- Guards a motor's fan and turns its air forward along the casing's fins.
- Datum: the plane of its four fixing points; plus is away from the motor.
- Fixing points: four ears at 90 degrees, turned to 138.1 mm across, each with a radial M4 thread.
- Casing fins end at -11, with tips up to 68 radius.
- Fan: 114 across, from 21 to 53. It draws air in from behind and throws it outward.
- No opening over the fan may be wider than 8 mm.
- Room: within 160 mm across, and up to 67 behind the datum.
- It takes knocks and splashing water; 30,000 a year.

Deep-drawn steel suits this cup: one 0.8 mm DC01 blank, drawn twice and trimmed, then painted against rust. It stands knocks better than a plastic cowl of that thickness. The grille and screw holes are pierced after drawing, so that they are not pulled out of shape.

Inside, the cowl is 138.4 mm across, 0.3 over the ears. Its front edge stops 1.5 mm short of the fins' ends, and the air leaves forward between the ears. Behind them it steps down from 140 to 135 mm outside, and a cone leads to the flat end 67 mm behind the screws. Generous radii at the bends help the sheet to flow.

The grille has 81 square holes of 7 mm on a 9 mm pitch. Together they open about 3,900 mm², and the 2 mm bars between them keep the end stiff.

The part in FreeCAD (millimetres):

```python
"""Fan cowl, about z, which grows away from the motor; the plane of the four fixing points is z = 153."""

import math
import FreeCAD as App
import Part
from FreeCAD import Vector

QUARTERS = (0, 90, 180, 270)
M4_CLEAR = 4.5
COWL_T, COWL_R, COWL_SMALL_R, COWL_END_R = 0.8, 70, 67.5, 53
COWL_FROM, COWL_STEP, COWL_CONE, COWL_END = 143.5, (175, 180), 204, 220
COWL_SCREW_AT = 153
GRILLE_HOLE, GRILLE_PITCH, GRILLE_R = 7, 9, 50


def slope(length, angle):
    return length * math.tan(math.radians(angle))


def turned(*points, rounds=()):
    """A body of revolution about z from (r, z) corners; rounds are (radius, numbers of corners)."""
    section = [Vector(r, 0, z) for r, z in points]
    radii = {k: radius for radius, corners in rounds for k in corners}
    edges = []
    start = section[-1]
    for k, corner in enumerate(section):
        if k not in radii:
            edges.append(Part.LineSegment(start, corner).toShape())
            start = corner
            continue
        radius = radii[k]
        before = (section[k - 1] - corner).normalize()
        after = (section[(k + 1) % len(section)] - corner).normalize()
        half = before.getAngle(after) / 2
        first = corner + before * (radius / math.tan(half))
        last = corner + after * (radius / math.tan(half))
        middle = corner + (before + after).normalize() * (radius / math.sin(half) - radius)
        edges.append(Part.LineSegment(start, first).toShape())
        edges.append(Part.Arc(first, middle, last).toShape())
        start = last
    return Part.Face(Part.Wire(edges)).revolve(Vector(0, 0, 0), Vector(0, 0, 1), 360)


def cowl_form(inset, start=COWL_FROM):
    """The solid within the cowl's outer face, or within a face that lies inset from it."""
    step = slope(inset, math.degrees(math.atan2(COWL_R - COWL_SMALL_R, COWL_STEP[1] - COWL_STEP[0])) / 2)
    cone = math.degrees(math.atan2(COWL_SMALL_R - COWL_END_R, COWL_END - COWL_CONE))
    return turned((0, start), (COWL_R - inset, start), (COWL_R - inset, COWL_STEP[0] - step), (COWL_SMALL_R - inset, COWL_STEP[1] - step),
                  (COWL_SMALL_R - inset, COWL_CONE - slope(inset, cone / 2)), (COWL_END_R - slope(inset, 45 - cone / 2), COWL_END - inset), (0, COWL_END - inset),
                  rounds=[(6 - inset, (2, 4, 5)), (5 + inset, (3,))])


GRILLE = [(x, y) for x in range(-5 * GRILLE_PITCH, 6 * GRILLE_PITCH, GRILLE_PITCH) for y in range(-5 * GRILLE_PITCH, 6 * GRILLE_PITCH, GRILLE_PITCH)
          if math.hypot(abs(x) + GRILLE_HOLE / 2, abs(y) + GRILLE_HOLE / 2) < GRILLE_R]

cowl = cowl_form(0).cut(cowl_form(COWL_T))

opening = Part.makeBox(GRILLE_HOLE, GRILLE_HOLE, 3 * COWL_T, Vector(-GRILLE_HOLE / 2, -GRILLE_HOLE / 2, COWL_END - 2 * COWL_T))
opening = opening.makeFillet(1, [e for e in opening.Edges if e.BoundBox.ZLength > COWL_T])
cowl = cowl.cut([opening.translated(Vector(x, y, 0)) for x, y in GRILLE])

screw_holes = []
for angle in QUARTERS:
    way = Vector(math.cos(math.radians(angle)), math.sin(math.radians(angle)), 0)
    screw_holes.append(Part.makeCylinder(M4_CLEAR / 2, 4, way * (COWL_R - 2) + Vector(0, 0, COWL_SCREW_AT), way))
cowl = cowl.cut(screw_holes)

result = cowl
Part.show(result)
```
